Rain must not get into a generator's electrical box where the controller sits over a window in its sloping steel panel, and this seal closes the joint. The window is 116 x 232 mm with corners of 6 mm; about its centre, the controller's plastic front carries a rib roughly 1 mm wide that runs round 2.5 mm outside the window's edge and ends 2.6 mm above the panel, and two screw bosses 9.6 mm across stand 60 mm to each side and 124.5 mm below. The front is held only at its two ends, so the seal must press lightly; it stays shut outdoors for years, and 20,000 are wanted annually.

The front is thin plastic held at its ends, so a hard rubber seal would bow it open along its sides. Closed-cell sponge yields easily and soaks up no water. It is cut from sheet on steel rules as one ring, with no joint to leak.

- **Thickness 4:** the rib ends at 2.6 and sinks in by 1.4, or 35 %. That takes up some unevenness in panel and front. At an estimated 0.1 MPa, the rib's 700 mm of length and 1 mm of width ask for only about 70 N.
- **Width 5:** the rib runs along the middle with almost 2 to spare on each side, for a ring that is laid a little askew.
- **Inner edge:** it follows the window exactly, so the edge of the steel guides the hand that places it.
- **Corners:** 11 outside, round the window's 6. That clears the screw bosses by about 0.8, where a square corner would lie under them.

CAD program (CadQuery, mm):

```python
"""Controller gasket. It lies on the panel at z = 0; y runs up the slope, and the window's centre is at x = 0, y = 168."""

import cadquery as cq

WINDOW_X = 58
WINDOW_Y = (52, 284)
PANEL_GASKET = (5, 4)


def window(grown, thick):
    """The panel's window, grown all round, as a rounded block."""
    return (
        cq.Workplane("XY", origin=(0, sum(WINDOW_Y) / 2, 0))
        .rect(2 * (WINDOW_X + grown), WINDOW_Y[1] - WINDOW_Y[0] + 2 * grown)
        .extrude(thick)
        .edges("|Z")
        .fillet(6 + grown)
    )


# Closed-cell sponge round the panel's window, which a rib of the controller's front presses
wide, thick = PANEL_GASKET
gasket = window(wide, thick).cut(window(0, thick))

result = gasket
```
